Two of these carry a short belt conveyor in each lane of a crate feeding machine, one on either side. Positions are behind the front posts' face and above the floor, in mm. Cross tubes 60 wide, with tops at 550, lie at 360 and 30 behind; M8 lugs stand on them at height 585, up to 2 off. The conveyor's tray takes M6 screws at 297.5 and 102.5 behind, height 726. The sloping lane's end is screwed on with M6 at 424 behind, height 727. On the outer side, a photo eye looks through at 20 behind, height 790, with M4 screws 11 above and below. There too, a boss with a 12 mm spigot at 257 behind, height 522, takes 188 N from a cylinder 20 mm outboard. Make 72 a year.

All the neighbours lie against the plate's faces or 2 mm off them, so a flat plate can join them; 2 mm washers pack the gaps at the lugs and at the lane's end. I use 4 mm S235, laser cut and powder coated. The same outline serves all four places; the inner ones leave the eye and cylinder holes empty.

The cylinder's pivot lies below the tops of the cross tubes. The plate therefore drops to height 505 between them, with 10 mm to spare at each tube, and passes over the tubes 3 mm clear. The 188 N, 20 mm outboard, bends the plate with about 4 N m. This enters through a boss 16 mm across, so I count only a strip of that width: 4000 / (16 x 4² / 6) = 94 MPa, well below the 235 MPa at which S235 yields.

The lug holes are 14 mm for M8, to absorb the frame's error. The screw heads would slip through, so each bears on a hardened washer 23 x 4. The lane's end gets a pressed-in M6 nut, because 4 mm is thin for a thread. A 30 mm wide tab rises to 810 for the photo eye.

CAD program (FreeCAD, mm):

```python
"""Feed cheek, drawn lying flat: x is 0 at the front posts' face and negative behind it, y is the height above the floor."""

import math
import FreeCAD as App
import Part
from FreeCAD import Vector

TUBE = 60
THIRD_X = -360
FRONT_X = -TUBE / 2
BEAM_Z = 550  # top of the cross tubes
SHEET = 3
PLATE = 4
LUG_HOLE = 35
M6_FREE = 6.6
WIDE_HOLE = {6: 11, 8: 14}
CLINCH_HOLE = {4: 5.4, 5: 6.4, 6: 8.7}
BOSS_SPIGOT = 12
ROD_EYE_L = 36
ROD_NUT = 4
ROD_SET = 3
SLOPE = 10
ENTRY_X, ENTRY_Z = -2080, 1070
RAIL_TIE = (1690, -50)
ROCKER_PIVOT = (1375, -15)
ROCKER_PIN = (385, -110)
STOP_STROKE, STOP_LEAN = 25, 47
EYE_HOLES = 22
PAD_HEIGHT = 40
DECK_Z = 750
SHAFT_PITCH = 65
TRACK_HOLES = (-2.5 * SHAFT_PITCH, -1.5 * SHAFT_PITCH, 1.5 * SHAFT_PITCH, 2.5 * SHAFT_PITCH)
FEED_X = -135
DECK_SCREW_Z = 726
DECK_SCREWS = (FEED_X + TRACK_HOLES[0], FEED_X + SHAFT_PITCH / 2)
CHEEK_START, CHEEK_END, CHEEK_TOP, CHEEK_LOW = -440, -5, 738, 505
EYE_Z, FEED_EYE_X, EYE_TAB = DECK_Z + PAD_HEIGHT, -20, (30, 20)


def sin(angle):
    return math.sin(math.radians(angle))


def cos(angle):
    return math.cos(math.radians(angle))


def lane_point(u, w, y=0):
    return Vector(ENTRY_X + u * cos(SLOPE) + w * sin(SLOPE), y, ENTRY_Z - u * sin(SLOPE) + w * cos(SLOPE))


def pin_to_pin(bore, stroke, extension=0):
    """Rear pivot to rod eye of a drawn-in ISO 6432 cylinder."""
    return {20: 71 + 24, 25: 76 + 28}[bore] + stroke + extension + ROD_SET + ROD_NUT + ROD_EYE_L


STOP_PIN = lane_point(ROCKER_PIVOT[0] + ROCKER_PIN[0], ROCKER_PIVOT[1] + ROCKER_PIN[1])
STOP_ANCHOR = STOP_PIN + Vector(cos(STOP_LEAN), 0, -sin(STOP_LEAN)) * pin_to_pin(20, STOP_STROKE)


def holes(d, points):
    """Holes at these points: through all."""
    return [Part.makeCylinder(d / 2, 2 * PLATE, Vector(x, y, -PLATE)) for x, y in points]


def eye_holes(x):
    """For a photo eye's lens and its two screws."""
    return holes(9, [(x, EYE_Z)]) + holes(4, [(x, EYE_Z + s * EYE_HOLES / 2) for s in (-1, 1)])


tie = lane_point(*RAIL_TIE)
rear, front = THIRD_X + TUBE / 2 + 10, FRONT_X - TUBE / 2 - 10
tab = [(CHEEK_END, EYE_Z + EYE_TAB[1]), (CHEEK_END - EYE_TAB[0], EYE_Z + EYE_TAB[1]), (CHEEK_END - EYE_TAB[0], CHEEK_TOP)]
points = [
    (CHEEK_START, CHEEK_TOP),
    (CHEEK_START, CHEEK_TOP - 35),
    (THIRD_X - TUBE / 2, BEAM_Z + SHEET),
    (rear, BEAM_Z + SHEET),
    (rear, CHEEK_LOW),
    (front, CHEEK_LOW),
    (front, BEAM_Z + SHEET),
    (CHEEK_END, BEAM_Z + SHEET),
    *tab,
]
outline = Part.makePolygon([Vector(x, y, -PLATE / 2) for x, y in points + points[:1]])
cheek = Part.Face(outline).extrude(Vector(0, 0, PLATE))
cheek = cheek.makeFillet(4, [e for e in cheek.Edges if e.BoundBox.ZLength > PLATE / 2])
cheek = cheek.cut(
    holes(WIDE_HOLE[8], [(x, BEAM_Z + LUG_HOLE) for x in (THIRD_X, FRONT_X)])
    + holes(M6_FREE, [(x, DECK_SCREW_Z) for x in DECK_SCREWS])
    + holes(CLINCH_HOLE[6], [(tie.x, tie.z)])
    + holes(BOSS_SPIGOT, [(STOP_ANCHOR.x, STOP_ANCHOR.z)])
    + eye_holes(FEED_EYE_X)
)

result = cheek
Part.show(result)
```
